- Removable lid for a junction box on a robot's arm; 60 a year.
- The box is 132 mm wide and 116 mm deep, with side and back walls 241 mm high. Front and top are open. Its floor runs on 26 mm in front and is screwed to the arm there by two M6 screws, 16 mm in front of the box, 46 mm left and 34 mm right of its middle as seen from the front. The back wall can take press-in nuts. The box is earthed; the leads of two 230 V motors run through it.
- Datum: the middle of the box's width and the top of its floor.
- Status lamps inside, in an area about 60 × 25 mm centred 170 mm up, must be visible from the front through a clear pane, 100 × 50 × 3 mm.
- A 22 mm push button to release the gripper goes in the front, clear of the pane; it needs 58 mm behind it.
- Dust falls from above. Staff open the box for fault finding, so both open sides should come free at once.

One folded strip closes front and top together, so taking off one piece opens the whole box. It has a 26 mm foot, the front, the top, and a lip that hooks about 22 mm down over the back wall and sheds dust outside the box. The top lies 2 mm above the side walls, so that its bends clear their corners, and ends flush with them, which alone would leave a 2 mm slit along each side for dust. A self-adhesive foam strip, 10 mm wide and 3 mm thick, therefore goes under the top along both sides, from the front to the lip, and the walls' edges squeeze it to about 2 mm.

Two M6 screws hold the foot and two M4 screws the lip. The lid's coat can keep it from being earthed, with 230 V leads behind it, so a toothed washer goes under the head of one M6 screw, bites through to the steel and earths the lid through the screw. It must go back whenever the lid does. The folds give 2 mm steel enough stiffness for someone to press the button.

The window is 72 × 36 mm, centred 170 mm up. The pane lies behind it on two press-in M3 studs 88 mm apart, so its edges are covered. The button's 22.5 mm hole is 108 mm up, well below the pane.

All openings are laser-cut in the flat strip before its three folds. The lid is then powder coated. Before coating it is 117 mm deep inside, 1 mm more than the box is outside. At 116 mm the coats on lid and box, about 0.08 mm on each of four faces, would make it some 0.3 mm too tight, and folding can take another 0.3 mm on each of the two pieces, 0.9 mm in all. The M4 screws draw the lip and the back wall together, which pushes the upper end of the front off the side walls by the play that is left, about 0.7 mm, or 1.3 mm if the folding adds to it. More of the foam strip, stuck up the inside of the front close against each side wall, shuts that slit.

The part in OpenSCAD (millimetres):

```openscad
// Box lid. Foot, front, top and a lip over the back, in one strip.

$fn = 96;
eps = 0.01;

// ISO 273, medium
CLEAR_4 = 4.5;
CLEAR_6 = 6.6;
BOX_W = 132;
BOX_D = 116;
BOX_H = 243;
BOX_T = 2;
LID_EASE = 1;  // deeper inside than the box is outside, for the coats and the folding
BOX_SCREWS = [for (x = [-40, 40]) [x - 6, -(BOX_D + 32) / 2]];
LID_SCREWS = [for (x = [-40, 40]) [x, BOX_H - 14]];
LID_WINDOW = [72, 36];
LID_WINDOW_AT = [0, 170];
LID_BUTTON_AT = [12, 108];
LID_BUTTON_D = 22.5;
PANE_SCREWS = [for (x = [-44, 44]) [x, 0]];

d = BOX_D / 2;
top = BOX_H - BOX_T;  // the box's walls end at top; foam fills the gap of t over the side walls
t = BOX_T;
back = d + LID_EASE;

function unit(v) = v / norm(v);
function left(a, b) = let (w = unit(b - a)) [-w.y, w.x];

// One face of a right-angled bend at p, between a and b; r is the radius inside.
function bend(a, p, b, t, r, far) =
    let (
        u = unit(a - p),
        v = unit(b - p),
        to_left = cross(p - a, b - p) > 0,
        centre = p + (to_left ? r + t : r) * (u + v),
        radius = to_left == far ? r : r + t,
        steps = $fn / 4
    )
    [for (i = [0:steps]) centre - radius * (v * cos(90 * i / steps) + u * sin(90 * i / steps))];

function face(points, t, r, far) =
    let (n = len(points), shift = far ? t : 0)
    concat(
        [points[0] + shift * left(points[0], points[1])],
        [for (k = [1:n - 2]) each bend(points[k - 1], points[k], points[k + 1], t, r, far)],
        [points[n - 1] + shift * left(points[n - 2], points[n - 1])]
    );

// The section of a bent sheet: the corners of one face, with the metal t thick to their left and bends of r inside.
module folded(points, t, r) {
    near = face(points, t, r, false);
    far = face(points, t, r, true);
    polygon(concat(near, [for (i = [len(far) - 1:-1:0]) far[i]]));
}

// Holes through the sheet between the heights z0 and z1.
module holes(points, d, z0, z1) {
    for (p = points)
        translate([p.x, p.y, z0 - eps])
            cylinder(d = d, h = z1 - z0 + 2 * eps);
}

difference() {
    rotate([90, 0, 90])
        linear_extrude(BOX_W, center = true)
            folded([[-d - 26, 0], [-d, 0], [-d, top + t], [back, top + t], [back, top - 22]], t, t);

    // front and back
    rotate([90, 0, 0]) {
        translate([LID_WINDOW_AT.x, LID_WINDOW_AT.y, d - eps])
            linear_extrude(t + 2 * eps)
                offset(r = 3) offset(delta = -3)
                    square(LID_WINDOW, center = true);
        holes([LID_BUTTON_AT], LID_BUTTON_D, d, d + t);
        holes([for (p = PANE_SCREWS) p + LID_WINDOW_AT], 3, d, d + t);
        holes(LID_SCREWS, CLEAR_4, -back - t, -back);
    }

    holes(BOX_SCREWS, CLEAR_6, 0, t);  // a toothed washer under one screw's head earths the lid
}
```
